Design the floor of a drone's body, which is also the lower, tensioned chord of its frame. From the centre, six arm roots stand on it at 60 degree steps, starting on the x axis: each has M4 screws 84 mm out and 5.9 mm registers, 0.9 mm high, 162 mm out, both 20 mm to either side of its radius. A register may pass 0.8 kN outward. The plate is bonded under a shell whose opening has a radius of 169 mm and whose flat underside ends at 177. M4 beam screws pass at (±50, ±150.3). M3 posts stand at 53 mm radius, at 30, 150, 210 and 330 degrees, and at x = ±5.5 and ±36.5, y = ±138. It also holds a 7 mm button at (-112, -100), an 8 mm socket at (108, 62), a 10 mm vent at (118, 95) and 6.35 mm antenna jacks at (-146, -55) and (112, -108). Rain reaches its underside. Yearly need: 100.

The plate works in its own plane, so it can be thin if the registers don't crush their holes. In 1 mm sheet, 0.8 kN on 5.9 × 0.9 mm is about 150 MPa; 6061-T6 yields at 276.

It is a plain disc of 177 mm radius, which laps the shell's flange by 8 mm for the sealant. It has no folds, so a hard temper does no harm.

- Register holes are 6 mm and reamed. The 0.1 mm of play lets both registers of a root enter although the hole spacing scatters. About 14 mm of metal remains from each hole's centre to the edge.
- Screw holes are 4.5 mm for M4 and 3.4 mm for M3, so that only the registers locate.
- The button, socket, vent and jacks get close holes in the same cut.

The outline and the plain holes are cut in one pass, without a die. Anodising protects the wet side.

The model, in CadQuery:

```python
"""Floor plate. The frame's lower chord, and the body's floor."""

import math
import cadquery as cq


def sin(degrees):
    return math.sin(math.radians(degrees))


def cos(degrees):
    return math.cos(math.radians(degrees))


def turned(x, y, degrees):
    return x * cos(degrees) - y * sin(degrees), x * sin(degrees) + y * cos(degrees)


ARM_COUNT = 6
FIRST_ARM = 240
ARM_ANGLES = [(FIRST_ARM + k * 360 / ARM_COUNT) % 360 for k in range(ARM_COUNT)]
M4_HOLE = 4.5
M3_HOLE = 3.4
FLOOR_R = 177
FLOOR_T = 1
ROOT_INNER, ROOT_HEEL, ROOT_Y = 84, 162, 20  # radii of its inner and lower outer lugs
REGISTER_HOLE = 6
INNER_LUGS, HEEL_LUGS = ([turned(r, y, a) for a in ARM_ANGLES for y in (-ROOT_Y, ROOT_Y)] for r in (ROOT_INNER, ROOT_HEEL))
BEAM_Y = turned(ROOT_HEEL, ROOT_Y, 60)[1]
BRACE_X = 50
BRACE_BOLTS = [(x, y) for y in (-BEAM_Y, BEAM_Y) for x in (-BRACE_X, BRACE_X)]
HUB_HOLE_R = 53
HUB_HOLES = [turned(HUB_HOLE_R, 0, a) for a in (30, 150, 210, 330)]
XT90_X = 21
XT90_Y = 138
XT90_SCREWS = 31
XT90S = [(x, y) for y in (-XT90_Y, XT90_Y) for x in (-XT90_X, XT90_X)]
XT90_BOLTS = [(x + dx, y) for x, y in XT90S for dx in (-XT90_SCREWS / 2, XT90_SCREWS / 2)]
BUTTON_AT, BUTTON_HOLE, VENT_AT, VENT_HOLE = (-112, -100), 7.2, (118, 95), 10
OUTLET_AT = (108, 62)
OUTLET_HOLE = 8.2
AERIALS = [(-146, -55), (112, -108)]
SMA_HOLE = 6.5
FLOOR_HOLES = [(M4_HOLE, INNER_LUGS + BRACE_BOLTS), (M3_HOLE, HUB_HOLES + XT90_BOLTS), (BUTTON_HOLE, [BUTTON_AT]), (OUTLET_HOLE, [OUTLET_AT]), (VENT_HOLE, [VENT_AT]), (SMA_HOLE, AERIALS)]

plate = cq.Workplane("XY").circle(FLOOR_R).extrude(FLOOR_T)
for d, places in [*FLOOR_HOLES, (REGISTER_HOLE, HEEL_LUGS)]:
    plate = plate.faces(">Z").workplane(origin=(0, 0, 0)).pushPoints(places).hole(d)

result = plate
```
